- Sits on the ball nut in a hexapod leg. It guides the nut, carries the switch magnet and is the leg's inner hard stop.
- Datum: the nut's lower end face, z up.
- Nut: 16 mm round; its spanner flats begin at z 8 and must stay free.
- An 8 mm screw turns through the middle.
- Tube around it: non-magnetic steel, bore 18 H7. The nut slides ±26 mm in it and twists slowly.
- Stop: a flat steel floor, 12.5 to 18 mm across, met at z −4 with up to 725 N.
- Magnet: brittle ring, 15 × 10 × 2 mm, its middle at z −2.5. Hall switches outside the tube read it. It must not take the blow.
- Side load: about 10 N.
- 720 pieces yearly.

Three jobs fall to one ring: it must slide on steel, leave the magnet's field alone and take a knock. Phosphor bronze does all three, and every face is round, so it is simply turned.

The outside is 17.95 h7, which leaves 0.05 to 0.09 mm in the tube. The ring is 11 mm long and covers 7 mm of the nut, so the flats stay free. Its 16.02 mm bore is bonded to the nut. An inner step bears on the nut's end, so the adhesive does not carry the stop load.

From below, a recess 15.1 mm across and 2.5 mm deep takes the 2 mm magnet, which therefore sits 0.5 mm behind the stop face. The rim round it has 47 mm² of contact, so 725 N makes less than 16 MPa. The 10 mm hole clears the screw by 1 mm all round.

CAD program (CadQuery, mm):

```python
"""Flag ring, z up. z = 0 is its stop face, 4 mm below the nut's lower end face."""

import cadquery as cq

EDGE = 0.3  # broken edges
LEAD_IN = 0.5
SEAT_TUBE = 18
NUT_D = 16
FLAG_L, FLAG_UNDER, FLAG_RECESS, FLAG_PLAY = 11, 4, 2.5, 0.05  # the ring on the nut: it guides the nut in the tube, and carries the magnet
FLAG_MAGNET = (15, 10, 2)


result = (
    cq.Workplane("XY")
    .circle((SEAT_TUBE - FLAG_PLAY) / 2)
    .extrude(FLAG_L)
    .faces("<Z").edges().chamfer(LEAD_IN)
    .faces(">Z").workplane().hole(NUT_D + 0.02, FLAG_L - FLAG_UNDER)
    .faces(">Z").edges().chamfer(EDGE)
    .faces("<Z").workplane().cboreHole(FLAG_MAGNET[1], FLAG_MAGNET[0] + 0.1, FLAG_RECESS)
)
```
